Halfway up a six-sided satellite, this deck carries four electronics boxes and ties the side panels to six columns; two are needed a year, for 10 g at launch and then vacuum. Measured from its centre, with 0° toward a corner, the columns stand at every corner, 25.4 mm wide from radius 322 to 352, each with a pad below the deck reaching in to 296 and an M6 thread at 307; the panels lie on flats 634 mm apart, with M6 screws at 0 and ±111 mm along each flat, 7.9 mm above the pads. The boxes sit on top at radius 220, bearings 30°, 210°, 270° and 330°, on M4 feet 152 mm apart across and 80 mm radially; a boom 99.6 mm wide must lift out at radius 188, bearing 120°, a 26 mm cable loom passes the centre, and 1,000 N may press down 165 mm out at 0°.

The deck must be stiff, light and threaded on its edges, so I rout it from 15.88 mm 6061-T6 plate. That thickness puts the panel screws at mid-height, with 4.9 mm of metal above and below an M6 thread. An 18 mm rim takes threads 12.5 mm deep and their drill points.

Inside the rim, pockets leave a 3 mm floor and 5 mm ribs: twelve spokes, one of them under the point load, and two hexagonal rings. A cutter of 7 mm radius sets the pocket corners. Every box foot gets a 16 mm boss, tied to the nearest rib by a short web.

The corners are notched 32 mm wide, which clears each column by 3.3 mm a side, so the deck drops straight onto the pads. The boom's hole is 102 mm, with a 6 mm wall round it. At the centre a 32 mm hole is thinned to a 3 mm wall, to take a grommet for the loom.

The part in CadQuery (millimetres):

```python
"""Middle deck."""

from math import atan2, cos, degrees, radians, sin, tan
import cadquery as cq

PITCH = {2.5: 0.45, 3: 0.5, 4: 0.7, 5: 0.8, 6: 1.0, 8: 1.25}
CLEAR = {2.5: 2.9, 3: 3.4, 4: 4.5, 5: 5.5, 6: 6.6}
APOTHEM = 317
CORNER = APOTHEM / cos(radians(30))
RIM, RIB, POCKET_R, BOSS = 18, 5, 7, 16
RIB_RINGS = (165, 240)
MID_T, MID_FLOOR = 15.88, 3
PAD_SCREW = 307
NOTCH_AT = 316
NOTCH_W = 32
GROMMET = {"sensor": (6, 4, 9), "lead": (10, 7, 13), "loom": (32, 26, 35)}  # hole, bore and flange
GROMMET_WALL = 3
SCREW_COLUMNS = (-111, 0, 111)
DRUM_AT = (188, 120)  # radius and bearing
MAST_WAY = 102
BOX_FACES, BOX_OUT = {"power": 1, "computer": 2, "radio": 0, "payload": 5}, 220
BOX_FEET = (152, 80)


def polar(radius, bearing):
    return radius * cos(radians(bearing)), radius * sin(radians(bearing))


def circle_of(diameter, count, start=0):
    return [polar(diameter / 2, start + 360 * i / count) for i in range(count)]


def corners_of(length, width):
    return [(x * length / 2, y * width / 2) for x in (-1, 1) for y in (-1, 1)]


def on_face(face, along, out, z):
    """Upright on one of the six faces, counted anticlockwise from the front one; y points inward."""
    return cq.Location((0, 0, 0), (0, 0, 1), 60 * face) * cq.Location((along, -out, z))


def outward(face, along, out, z):
    return on_face(face, along, out, z) * cq.Location((0, 0, 0), (1, 0, 0), 90)


FACES = range(6)


def tapped(d, depth):
    """A blind thread on its tap drill, which goes two and a half pitches deeper."""
    drill = round(d - PITCH[d], 2)
    bottom = depth + 2.5 * PITCH[d]
    return (
        cq.Workplane("XZ")
        .polyline([
            (0, 0),
            (d / 2, 0),
            (d / 2, -depth),
            (drill / 2, -depth),
            (drill / 2, -bottom),
            (0, -bottom - drill / 2 / tan(radians(59))),
        ])
        .close()
        .revolve(360, (0, 0, 0), (0, 1, 0))
    )


def cut_at(part, tool, places):
    return part.cut(cq.Workplane().newObject([tool.val().moved(p) for p in places]))


def nearest_rib(x, y):
    """The foot of the short web that ties a boss to the ribs."""
    spoke = cq.Vector(*polar(1, round(degrees(atan2(y, x)) / 30) * 30))
    normal = cq.Vector(*polar(1, round((degrees(atan2(y, x)) - 30) / 60) * 60 + 30))
    here = cq.Vector(x, y)
    feet = [spoke * here.dot(spoke), *(here + normal * (a - here.dot(normal)) for a in (*RIB_RINGS, APOTHEM - RIM))]
    return min(feet, key=lambda foot: (foot - here).Length)


def over_corners(apothem):
    return 2 * apothem / cos(radians(30))


def deck_pockets(bosses):
    """Pockets between twelve spokes, two hexagonal rings and the rim, round bosses given as (x, y, diameter)."""
    web = RIB + 2 * POCKET_R
    # where the centre of the pocket cutter may roam
    centres = cq.Workplane().polygon(6, over_corners(APOTHEM - RIM - POCKET_R)).extrude(MID_T)
    for ring in RIB_RINGS:
        centres = centres.cut(
            cq.Workplane()
            .polygon(6, over_corners(ring + web / 2))
            .polygon(6, over_corners(ring - web / 2))
            .extrude(MID_T)
        )
    for k in range(6):
        centres = centres.cut(
            cq.Workplane().transformed(rotate=(0, 0, 30 * k)).rect(2 * CORNER, web).extrude(MID_T)
        )
    for x, y, d in bosses:
        centres = centres.cut(cq.Workplane().center(x, y).circle(d / 2 + POCKET_R).extrude(MID_T))
        tie = nearest_rib(x, y) - cq.Vector(x, y)
        if tie.Length > d / 2:
            centres = centres.cut(
                cq.Workplane()
                .transformed(rotate=(0, 0, degrees(atan2(tie.y, tie.x))), offset=(x + tie.x / 2, y + tie.y / 2, 0))
                .rect(tie.Length, web)
                .extrude(MID_T)
            )
    pockets = [
        cq.Solid.extrudeLinear(outline, [], cq.Vector(0, 0, MID_FLOOR - MID_T))
        for face in centres.faces(">Z").vals()
        if face.Area() > 30
        for outline in face.outerWire().offset2D(POCKET_R, "arc")
    ]
    return cq.Workplane().newObject(pockets)


def bosses_at(points, d=BOSS):
    return [(x, y, d) for x, y in points]


def rim_holes(columns, z):
    return [outward(k, along, APOTHEM, z) for k in FACES for along in columns]


BAND_TAP = 12.5

feet = [
    on_face(k, x, BOX_OUT - y, 0).toTuple()[0][:2]
    for k in BOX_FACES.values()
    for x, y in corners_of(*BOX_FEET)
]
bosses = [(0, 0, 60), (*polar(*DRUM_AT), MAST_WAY + 12), *bosses_at(circle_of(2 * (NOTCH_AT + 14), 6), 66), *bosses_at(feet)]

deck = cq.Workplane().polygon(6, 2 * CORNER).extrude(MID_T)
deck = deck.cut(deck_pockets(bosses))

notch = cq.Workplane().rect(80, NOTCH_W).extrude(MID_T).edges("|Z").fillet(POCKET_R)
deck = cut_at(
    deck,
    notch,
    [cq.Location((*polar(NOTCH_AT + 40, 60 * k), 0), (0, 0, 1), 60 * k) for k in FACES],
)

deck = (
    deck.faces(">Z")
    .workplane(origin=(0, 0, 0))
    .cboreHole(GROMMET["loom"][0], 48, MID_T - GROMMET_WALL)
    .pushPoints([polar(*DRUM_AT)])
    .hole(MAST_WAY)
    .pushPoints(circle_of(2 * PAD_SCREW, 6))
    .hole(CLEAR[6])
)
deck = cut_at(deck, tapped(4, 10), [cq.Location((x, y, MID_T)) for x, y in feet])
deck = cut_at(deck, tapped(6, BAND_TAP), rim_holes(SCREW_COLUMNS, MID_T / 2))

result = deck
```
